- Transmits a gearmotor's turn to a lead screw across a gap, in a robot's gripper.
- Datum: the end of the motor's shaft; x toward the screw.
- Motor shaft: 6 mm, with a flat from x −12 to 0.
- Screw's end: 6 mm, with a flat from x 34 to 48. Its 8 mm thread begins at x 48.5, and the sleeve must stop short of that.
- Both flats lie 2.5 mm from the axis and face the same way, toward the housing's open side.
- Room: x −14 to 49.8, and 20 mm across, as a cable passes beside it.
- Torque: 1.1 N m, both ways, at 125 rpm. The screw's thrust is taken elsewhere.
- It must come apart for a motor change.
- 60 a year.

The two shafts stand 34 mm apart, so this is a sleeve long enough to bridge them: 61 mm, from bright 7075 bar of 14 mm. A stock flexible coupling is usually too short to span that gap.

One 6 mm bore runs right through, drilled and reamed in one chucking, which keeps both shafts on one line. The coupling is rigid, so that matters.

Two M4 set screws press on each flat, 4 and 10 mm from the ends. The wall is 4 mm thick, which just takes a set screw 4 mm long without letting it stand out. All four are on one side and are reached from the housing's open side. Torque hardly loads the sleeve: 1.1 N m gives about 2 MPa of shear. The thread in the wall sets its diameter, and the stronger alloy is for those threads.

The part in build123d (millimetres):

```python
"""Coupling.

Its axis is z here, and z is the brief's x less 16: the motor's shaft ends at z = -16. +x is the housing's open side.
"""

from functools import cache
from build123d import *

COUPLING_X = (-29, 32)
COUPLING_D = 14
COUPLING_BORE = 6
SET_SCREWS = (-25, -19, 22, 28)
CUT = Mode.SUBTRACT
UP = (Align.CENTER, Align.CENTER, Align.MIN)


def frame(origin, z, x=(1, 0, 0)):
    return Location(Plane(origin, x_dir=x, z_dir=z))


def radial(r, z, lateral=0):
    """A place on a round piece's +x side, that looks away from its axis."""
    return frame((r, lateral, z), (1, 0, 0), (0, 0, 1))


def drill(d, depth, places, proud=0):
    """Flat-bottomed holes into the faces at these places."""
    with Locations(*[at * Pos(0, 0, -depth) for at in places]):
        Cylinder(d / 2, depth + proud, align=UP, mode=CUT)


def section(outside, inside=(), edge=0.5):
    """Half section of a round piece, from its steps (diameter, from, to). Corners that stand out get a lead-in chamfer."""
    def within(steps, r, z):
        return any(r < d / 2 and z0 < z < z1 for d, z0, z1 in steps)

    def stands_out(v):
        around = [(v.X + a, v.Y + b) for a in (-0.01, 0.01) for b in (-0.01, 0.01)]
        legs = [e.length for e in half.edges() if any((v.center() - w.center()).length < 1e-6 for w in e.vertices())]
        return v.X > 0.01 and min(legs) >= 2.4 * edge and sum(within(outside, *p) and not within(inside, *p) for p in around) == 1

    with BuildSketch(Plane.XZ) as half:
        for steps, mode in ((outside, Mode.ADD), (inside, CUT)):
            for d, z0, z1 in steps:
                with Locations((0, z0)):
                    Rectangle(d / 2, z1 - z0, align=Align.MIN, mode=mode)
        if edge and (corners := [v for v in half.vertices() if stands_out(v)]):
            chamfer(corners, edge)
    return half.sketch


def turn(outside, inside=(), edge=0.5, mode=Mode.ADD):
    revolve(section(outside, inside, edge), Axis.Z, mode=mode)


@cache
def make_coupling():
    with BuildPart() as coupling:
        turn([(COUPLING_D, *COUPLING_X)], [(COUPLING_BORE, *COUPLING_X)])
        drill(4, COUPLING_D / 2, [radial(COUPLING_D / 2, z) for z in SET_SCREWS])
    return coupling.part


result = make_coupling()
```
